On the outside of each hip drive a 24 mm round window, centred on the hip axis, gives access to an angle sensor, and this part closes it. The plastic cover round the window has pilot holes for five 2.2 mm tapping screws: four at 18.5 mm from the axis, at 45 degrees to the horizontal, and one 47 mm straight behind it. Its seat is sunk 1 mm and will be cut to the part's outline; with its screws the part may stand up to 3 mm above the cover. It meets dust, sweat and knocks but carries no load, and 300 a year are needed.

A thin lid with no load needs little more than the right outline. I print it in PA12 powder, which makes a small batch without tools, and paint it.

The outline is a keyhole. A 48 mm disc covers the window with 12 mm to spare all round, which leaves room for the four screws. A tail tapers from about 21 to 13 mm and ends 53 mm behind the axis, 6 mm past the fifth screw. Where disc and tail meet, the corners are rounded to 8 mm.

At 1.5 mm thick the plate stands 0.5 mm above the cover, and the screw heads about 2.3. The holes are 2.5 mm, so the screws pass freely and bite only in the cover. A low ring, 19 mm across, is raised round the middle.

The part in CadQuery (millimetres):

```python
"""Hip cap."""

from math import cos, radians, sin
import cadquery as cq


def polar(r, angle, about=(0, 0)):
    return (about[0] + r * cos(radians(angle)), about[1] + r * sin(radians(angle)))


def circle_of(count, d, first=0):
    return [polar(d / 2, first + 360 * k / count) for k in range(count)]


CAP_R, CAP_TAIL, CAP_TAIL_W, CAP_T, CAP_SCREW_R = 24, 53, 13, 1.5, 18.5

CAP_SCREWS = [*circle_of(4, 2 * CAP_SCREW_R, 45), (6 - CAP_TAIL, 0)]

tail = (
    cq.Workplane("XY")
    .polyline([
        (0, CAP_TAIL_W),
        (-CAP_TAIL, CAP_TAIL_W / 2),
        (-CAP_TAIL, -CAP_TAIL_W / 2),
        (0, -CAP_TAIL_W),
    ])
    .close()
    .extrude(CAP_T)
    .edges("|Z and <X")
    .fillet(3)
)

keyhole = (
    cq.Workplane("XY")
    .circle(CAP_R)
    .extrude(CAP_T)
    .union(tail)
    .edges("|Z")
    .filter(lambda e: -CAP_R < e.Center().x < -5)
    .fillet(8)
)

ring = (
    cq.Workplane("XZ")
    .polyline([
        (12 / 2, CAP_T),
        (19 / 2, CAP_T),
        (17.5 / 2, CAP_T + 1),
        (13.5 / 2, CAP_T + 1),
    ])
    .close()
    .revolve(360, (0, 0, 0), (0, 1, 0))
)

holes = cq.Workplane("XY").pushPoints(CAP_SCREWS).circle(2.5 / 2).extrude(CAP_T)

cap = keyhole.union(ring).cut(holes)

result = cap
```
